- Carries a rotary table's faceplate. Distances run rearward from the table flange's seat, in mm.
- Flange: bore 180, 9 deep; twelve M16 screws on a 260 circle, one 16 dowel.
- Lip seals: 320 shaft at 14 to 34; 180 shaft at 607 to 622.
- Tapered bearings: 220 bore, 49 to 100; 200 bore, 521 to 572, with KM38 nut (M190x3) and tab washer.
- Worm wheel: bore 205, hub 90 long, centred at 283.5, a 5 shim before it; key 50 × 28 × 80. It is heavy and slides on from the rear.
- Bearing spacer: 328.5 to 521, between the wheel's hub and the rear bearing. Through it the nut clamps bearing, wheel and shim against the spindle's shoulder at 233.5.
- Brake discs behind the end at 623: sixteen M12 screws on a 152 circle, centred by a 128 spigot.
- Hoses need a clear 100 hole.
- Bending at the front bearing: load 4.5, table 0.9, cut 1.9, together 7.3 kN m. Locked torque 5450 N m.
- Grease, gear oil; 12 a year.

Bearings, wheel and nut go on from the rear, so the diameters step down that way: 220 mm at the front bearing, 205 at the wheel, 200 at the rear bearing, 190 at the nut's thread and 180 at the tail.

It is turned from a hollow, quenched and tempered 42CrMo4 forging. Seats and seal tracks are ground in one holding, which keeps them true to each other.

The 120 mm bore leaves hoses 10 mm all round. From the front bearing to the wheel the shaft is as thick as that bearing allows, 219 mm. Bending gives 7.3 kN m / 938,000 mm³ = 7.8 MPa there, so the size serves stiffness.

The head is 320 mm across and 39 mm thick. It holds the M16 threads, and its rim is the front seal's track.

A groove 3 mm wide and 0.5 mm deep in the nose gives the grinding wheel its run-out beside the flange's seat. Without it, the radius left in that corner can hold the flange off its seat, as the flange's bore has no chamfer. Of the nose's 8 mm, the groove and the 1 mm chamfer at its end leave 4 mm to centre the flange.

The wheel's seat runs 15 mm past the hub and ends in a 15 mm ramp. The wheel climbs onto its seat before it meets the key, so the fitter need not centre and key it at once.

CAD program (build123d, mm):

```python
"""Spindle; z points to the faceplate, and the table flange's seat lies at z = 24."""

from math import cos, radians, sin
from build123d import *

LENGTH = 525  # of the housing, from its front face at z = 0 rearward
MID_X = -LENGTH / 2
PLATE_T = 76
PLATE_FACE = 155
PLATE_BACK = PLATE_FACE - PLATE_T
FLANGE_T = 55
PILOT_H = 8
HEAD_X = PLATE_BACK - FLANGE_T
HEAD_D, HEAD_T, NOSE_D, SPINDLE_BORE, TAIL_D = 320, 39, 180, 120, 180
HEAD_BOLTS = (260, 12, 15)
HEAD_DOWEL = (130, 0)
FRONT_BEARING = (220, 300, 51, 39)  # ISO 355 32944: bore, outside, width, cup width
REAR_BEARING = (200, 280, 51, 39)  # ISO 355 32940
FRONT_CONE_X, REAR_CUP_X = -25, -497
REAR_CONE_X = REAR_CUP_X - REAR_BEARING[2]
NUT_THREAD = 190
NUT_PITCH = 3
NUT_T = 28
LOCK_TONGUE = 20
LOCK_FLOOR = 88.5
LOCK_ENTRY = 5  # the slot runs on behind the thread, where the tongue drops in, and ends short of the seal's track
TAIL_PILOT, TAIL_PILOT_H = 128, 6  # centres the brake disc
SPINDLE_BODY = FRONT_BEARING[0] - 1
WHEEL_SEAT = 205
HUB_L = 90
WHEEL_SHIM_T = 5
WHEEL_LEAD = 15
WHEEL_RAMP = 15
WHEEL_KEY = (50, 28, 80, 17)  # DIN 6885: width, height, length, depth in the shaft
FIT = 0.04
TIGHT = 0.015
ECCENTRIC = 3
WORM_X = MID_X + ECCENTRIC
CARRIER_T = 45
CARRIER_X = -LENGTH - CARRIER_T
REACTION_T = 30
TAIL_X = CARRIER_X - REACTION_T
DISC_GAP = 0.1
DISC_BOLTS = (152, 16, 0)
DISC_GRIP = TAIL_D - 2
DISC_SHIM_T = 1
SPINDLE_END = TAIL_X - DISC_GAP + DISC_SHIM_T
G18, G14, G38, G12, G34 = 9.73, 13.16, 16.66, 20.96, 26.44  # ISO 228
PITCH = {3: 0.5, 4: 0.7, 5: 0.8, 6: 1, 8: 1.25, 10: 1.5, 12: 1.75, 16: 2, 20: 2.5, 24: 3, 30: 3.5, G18: 0.907, G14: 1.337, G38: 1.337, G12: 1.814, G34: 1.814}
THREAD_L = {3: 7, 5: 11, 6: 13, 8: 17, 10: 20, 12: 24, 16: 28, 24: 38}  # usual depth of blind threads; from M12 on they take the shank of a DIN 580 eye
PX = (1, 0, 0)
PY = (0, 1, 0)
UP = (0, 0, 1)
DOWN = (0, 0, -1)
STANDING = (Align.CENTER, Align.CENTER, Align.MIN)
CUT = Mode.SUBTRACT


def place(origin, z_dir=UP, x_dir=None):
    return Location(Plane(origin=origin, x_dir=x_dir or (PY if abs(z_dir[0]) > 0.9 else PX), z_dir=z_dir))


def circle(d, count, first=0):
    return [(d / 2 * cos(radians(first + 360 * k / count)), d / 2 * sin(radians(first + 360 * k / count))) for k in range(count)]


def level(points, z):
    return [(a, b, z) for a, b in points]


def outline_on(plane, corners):
    """A polygon; a third number rounds that corner."""
    with BuildSketch(plane, mode=Mode.PRIVATE) as outline:
        Polygon(*[c[:2] for c in corners], align=None)
        for c in corners:
            if len(c) > 2:
                fillet(outline.vertices().sort_by_distance((*c[:2], 0))[0], c[2])
    return outline.sketch


def turned(*profile, mode=Mode.ADD):
    """Revolves (diameter, z) corners about z."""
    revolve(outline_on(Plane.XZ, [(d / 2, *rest) for d, *rest in profile]), Axis.Z, mode=mode)


def slab(corners, start, end, plane=Plane.XY, mode=Mode.ADD):
    """Extrudes an outline between two heights over a plane."""
    extrude(outline_on(plane.offset(start), corners), end - start, dir=plane.z_dir, mode=mode)


def rod(points, along, d, length, mode=Mode.ADD):
    with Locations(*[place(p, along) for p in points]):
        Cylinder(d / 2, length, align=STANDING, mode=mode)


def drill(points, along, d, depth):
    rod(points, along, d, depth, CUT)


def tap(points, along, d, depth):
    """Blind threads, drilled two pitches deeper."""
    drill(points, along, d, depth)
    drill(points, along, round(d - PITCH[d], 1), depth + 2 * PITCH[d])


def slot(frame, length, width, depth, mode=CUT):
    """A round-ended slot along the frame's x, sunk along its z."""
    with BuildSketch(Plane(frame)) as outline:
        SlotOverall(length, width)
    extrude(outline.sketch, depth, mode=mode)


def recess(inside, outside, start, end):
    return [(inside, start), (outside, start), (outside, end), (inside, end)]


def undercut(d, shoulder, width, depth=0.5):
    """Run-out for the grinding wheel or the threading tool beside a shoulder."""
    return recess(d - 2 * depth, d + 1, shoulder, shoulder + width)


def grooved(section, *grooves):
    turned(*section)
    for groove in grooves:
        turned(*groove, mode=CUT)


DOWEL_D = 16
DOWEL_IN = 25
HEAD_THREAD_L = 25
NOSE_FIT = NOSE_D - FIT
WHEEL_FIT = WHEEL_SEAT - FIT
FRONT_SEAT, REAR_SEAT = FRONT_BEARING[0] + 2 * TIGHT, REAR_BEARING[0] + TIGHT
FRONT_SEAT_END, WHEEL_SHOULDER = FRONT_CONE_X - FRONT_BEARING[2] - 4, WORM_X + HUB_L / 2 + WHEEL_SHIM_T
WHEEL_SEAT_END = WORM_X - HUB_L / 2 - WHEEL_LEAD
NUT_X = (REAR_CONE_X + 5, REAR_CONE_X - NUT_T - 3)
SPINDLE_SECTION = [(SPINDLE_BORE, HEAD_X + PILOT_H), (NOSE_FIT - 2, HEAD_X + PILOT_H), (NOSE_FIT, HEAD_X + PILOT_H - 1), (NOSE_FIT, HEAD_X), (HEAD_D, HEAD_X), (HEAD_D, HEAD_X - HEAD_T + 3), (HEAD_D - 3, HEAD_X - HEAD_T),
                   (FRONT_BEARING[0] + 26, HEAD_X - HEAD_T), (FRONT_BEARING[0] + 26, FRONT_CONE_X), (FRONT_SEAT, FRONT_CONE_X), (FRONT_SEAT, FRONT_SEAT_END), (SPINDLE_BODY, FRONT_SEAT_END - 2),
                   (SPINDLE_BODY, WHEEL_SHOULDER), (WHEEL_FIT, WHEEL_SHOULDER), (WHEEL_FIT, WHEEL_SEAT_END), (REAR_SEAT, WHEEL_SEAT_END - WHEEL_RAMP), (REAR_SEAT, NUT_X[0] + 1), (REAR_BEARING[0] - 2, NUT_X[0]),
                   (NUT_THREAD, NUT_X[0]), (NUT_THREAD, NUT_X[1] + 2), (NUT_THREAD - 4, NUT_X[1]), (TAIL_D, NUT_X[1]), (TAIL_D, SPINDLE_END + 3), (DISC_GRIP, SPINDLE_END),
                   (TAIL_PILOT, SPINDLE_END), (TAIL_PILOT, TAIL_X + TAIL_PILOT_H), (SPINDLE_BORE, TAIL_X + TAIL_PILOT_H)]
SPINDLE_UNDERCUTS = [undercut(NOSE_D, HEAD_X, 3), undercut(FRONT_BEARING[0], FRONT_CONE_X, -4), undercut(WHEEL_SEAT, WHEEL_SHOULDER, -3), undercut(NUT_THREAD, NUT_X[0], -2 * NUT_PITCH, 2.2), undercut(TAIL_D, NUT_X[1], -3)]
LOCK_SLOT = [(x, side * (LOCK_TONGUE / 2 + 0.5), 4) for x, side in ((NUT_X[1] - LOCK_ENTRY, -1), (NUT_X[0], -1), (NUT_X[0], 1), (NUT_X[1] - LOCK_ENTRY, 1))]

with BuildPart() as piece:
    grooved(SPINDLE_SECTION, *SPINDLE_UNDERCUTS)
    slab(LOCK_SLOT, LOCK_FLOOR, NUT_THREAD, Plane.ZX, CUT)
    slot(place((0, WHEEL_SEAT / 2 - WHEEL_KEY[3], WORM_X), PY, UP), WHEEL_KEY[2], WHEEL_KEY[0], WHEEL_KEY[1])
    tap(level(circle(*HEAD_BOLTS), HEAD_X), DOWN, 16, HEAD_THREAD_L)
    drill([(*HEAD_DOWEL, HEAD_X)], DOWN, DOWEL_D, DOWEL_IN)
    tap(level(circle(*DISC_BOLTS), SPINDLE_END), UP, 12, THREAD_L[12])

result = piece.part
```
